Please design the link between the sensing tube and the toothed sector of a dial vacuum gauge. It passes on about 4.7 mm of travel.

It hangs on two parallel pins, 16.8 mm apart as drawn. Each pin is a steel screw shoulder 3 mm in diameter and 1 mm long, between the screw's head and a flat brass lug, and both lugs lie in one plane. Tubes differ, so the tip never stands in quite the same place. The fitter must be able to lengthen or shorten the link on the bench with pliers, and it must then keep its length.

At the tube's end a wall stands 3.8 mm from the pin's centre, on the side away from the sector, with a 0.8 mm radius in its corner. To the right of the pins the case wall is about 13 mm away.

In use the link carries a fraction of a newton; with the pointer jammed at full vacuum, 3.2 N of push. A hairspring takes up play. Indoor air, -50 to +60 °C, 20,000 a year.

A straight link could not be adjusted, so this one has a bow in the middle. Pliers open or close it, and the distance between the holes follows. Brass bends this way without cracking and runs well on steel shoulders. The link is flat and is stamped in one piece from 0.8 mm sheet, which leaves 0.2 mm of side play on the 1 mm shoulders.

The bow stands 5.5 mm to the side, toward the case, where there is room. Its legs are 3.6 mm apart, so plier tips can get in between.

The strip is 1.6 mm wide. A jammed pointer bends the bow with 3.2 × 5.5 = 17.6 N mm. The section modulus is 0.8 × 1.6² / 6 = 0.34 mm³, so it sees about 52 MPa and springs back.

The holes are 3.1 mm, free on the shoulders. The eyes are 5.6 mm across, which leaves 1 mm to the wall at the tube's end and clears the radius in its corner.

CAD program (OpenSCAD, mm):

```openscad
// Link.

$fn = 96;

POCKET_FLOOR = 2.5;
TUBE_R = 38;
TUBE_ARC = 250;
TUBE_LEAD = 3;
TUBE_CENTRE = [-POCKET_FLOOR - TUBE_LEAD, 0];
TIP_REACH = 5.5;
MODULE = 0.3;
PINION_TEETH = 15;
SECTOR_TEETH = 165;
LEVER_T = 0.8;
ARBOR_ANGLE = -32;
TAIL_ANGLE = -135;
TAIL_R = 11.3;
ARBOR = turned([MODULE * (PINION_TEETH + SECTOR_TEETH) / 2, 0], ARBOR_ANGLE);
LINK_ENDS = [
    TUBE_CENTRE + turned([TUBE_LEAD + TIP_REACH, TUBE_R], 180 - TUBE_ARC),
    ARBOR + turned([TAIL_R, 0], ARBOR_ANGLE + 180 + TAIL_ANGLE)
];
LINK = norm(LINK_ENDS[1] - LINK_ENDS[0]);
LINK_BOW = 5.5;    // opened or closed with pliers to suit where the tube's tip stands
LINK_BOW_W = 5.2;
BEND_R = 2;
LINE_W = 1.6;
EYE_R = 2.8;
HOLE_R = 1.55;
eps = 0.01;

function turned(p, a) = [p.x * cos(a) - p.y * sin(a), p.x * sin(a) + p.y * cos(a)];

function arc(c, r, from, to) =
    let (n = $fn / 4)
    [for (i = [0 : n]) let (a = from + (to - from) * i / n) c + r * [cos(a), sin(a)]];

// One edge of the bowed strip, at distance d above its centre line
function edge(d) =
    let (foot = LINK_BOW_W / 2 + BEND_R, top = LINK_BOW_W / 2 - BEND_R)
    concat(
        [[-LINK / 2, d]],
        arc([-foot, BEND_R], BEND_R - d, -90, 0),
        arc([-top, LINK_BOW - BEND_R], BEND_R + d, 180, 90),
        arc([top, LINK_BOW - BEND_R], BEND_R + d, 90, 0),
        arc([foot, BEND_R], BEND_R - d, 180, 270),
        [[LINK / 2, d]]
    );

module strip() {
    upper = edge(LINE_W / 2);
    lower = edge(-LINE_W / 2);
    polygon(concat(upper, [for (i = [len(lower) - 1 : -1 : 0]) lower[i]]));
}

module at_ends() {
    for (x = [-LINK / 2, LINK / 2])
        translate([x, 0]) children();
}

module link() {
    difference() {
        linear_extrude(LEVER_T)
            union() {
                strip();
                at_ends() circle(EYE_R);
            }
        at_ends()
            translate([0, 0, -eps])
                cylinder(r = HOLE_R, h = LEVER_T + 2 * eps);
    }
}

link();
```
